Each wheel of a small robot kit turns on a fixed axle that a beginner solders to the circuit board. All distances are from the robot's centre line.

- The board offers a copper-plated slot, 2.2 mm wide, from 19 to 34 mm. The axle lies against its edges from below.
- The wheel runs on two bores of 3.1 mm, at 37.2 to 42.2 and at 54.8 to 57.3. The board's edge, at 37.0, stops it inward.
- A collar with a 3.05 mm bore and a set screw sits outside the wheel, from 57.5 to 62.5.
- A hand on the robot may load the wheel with 20 N, upward, at 51.5.
- It is used in dry rooms, at up to 220 rpm.
- We need 20,000 a year.

Solder has to wet this rod in a beginner's hands, which points to brass. C360 also turns and parts off cleanly from bar. The bores set the diameter at 3 mm, and the load confirms it: 20 N at 17.5 mm from the slot's outer end makes 350 N mm, and over a section modulus of 2.65 mm³ that is 132 MPa, which drawn brass takes.

The length is 42 mm. The outer end finishes flush with the collar at 62.5, and the inner end lies at 20.5, so 13.5 mm of rod rests in the slot for the solder to hold. Both ends have a 0.3 mm chamfer, so that wheel and collar slide on without catching. There is no shoulder or groove: the collar and the board's edge locate the wheel, and the rod stays a plain cut length.

CAD program (build123d, mm):

```python
"""Wheel axle, along z from its inner end, which lies 20.5 from the robot's centre line."""

from build123d import *

UP = Align.CENTER, Align.CENTER, Align.MIN
AXLE_D = 3
AXLE_CHAMFER = 0.3
WHEEL_AXLE_L = 42
length = WHEEL_AXLE_L

with BuildPart() as rod:
    Cylinder(AXLE_D / 2, length, align=UP)
    chamfer(rod.edges().filter_by(GeomType.CIRCLE), AXLE_CHAMFER)

result = rod.part
```
